Two of these end the swing of each powered hip in a walking-assist device. An aluminium arm swings against the post; a rubber pad in the arm touches first, then the arm itself. Heights are from the top of the boss that holds the post.

- Boss: aluminium, with a 5 mm hole, 8.5 mm deep.
- Arm: a hollow metal seat for a 7 mm round, from 0.5 to 1.5 mm up.
- Pad: from 1.5 to 6.5 mm up.
- A turning cover passes 7.7 mm up.
- Worst load: 1.4 kN sideways on the metal seat, when someone pulls hard on the thigh.
- It must not work loose or need access later. 160 a year.

The heavy load arrives only about 1 mm above the boss, so a short, stout pin does it. I turn it from quenched and tempered 42CrMo4 bar and blacken it.

The shank is 5 mm. Its bending peaks about 2.1 mm down the hole: 1,400 N x 3.13 mm, less the 1,620 N mm that the hole's wall has taken back by there, leaves 2,760 N mm. On its 12.3 mm³ section modulus that gives about 225 MPa, a quarter of this steel's yield. The aluminium is the weaker partner. Over 8 mm of depth the mean pressure is 1,400/(5 x 8) = 35 MPa, and the tilt raises it to nearly five times that at the mouth, still below yield.

The head is 7 mm across, to fill the arm's seat, and 7 mm high. So it covers the whole pad and stays 0.7 mm under the cover. Its shoulder sets the depth when it is pressed in. The shank is 0.02 mm oversize and needs no thread or glue; a small chamfer starts it straight.

CAD program (OpenSCAD, mm):

```openscad
// Stop post. Its head sinks into the arm's pad, and then lies on the arm itself. The boss's top is at z = 32.5; z points up out of the boss

$fn = 96;

LEAD_IN = 0.3;
STOP_BOSS_TO = 32.5;
// for a pull of 150 N on the thigh, 1.4 kN here
POST_D = 5;
POST_IN = 8;
POST_HEAD = 7;
POST_HEAD_H = 7;
GROUND_PRESS = 0.02;

post_r = (POST_D + GROUND_PRESS) / 2;
head_r = POST_HEAD / 2;
post_from = STOP_BOSS_TO - POST_IN;
head_to = STOP_BOSS_TO + POST_HEAD_H;

STOP_POST_PROFILE = [
    [0, post_from],
    [post_r - LEAD_IN, post_from],
    [post_r, post_from + LEAD_IN],
    [post_r, STOP_BOSS_TO],
    [head_r, STOP_BOSS_TO],
    [head_r, head_to - LEAD_IN],
    [head_r - LEAD_IN, head_to],
    [0, head_to],
];

module post() {
    rotate_extrude()
        polygon(STOP_POST_PROFILE);
}

post();
```
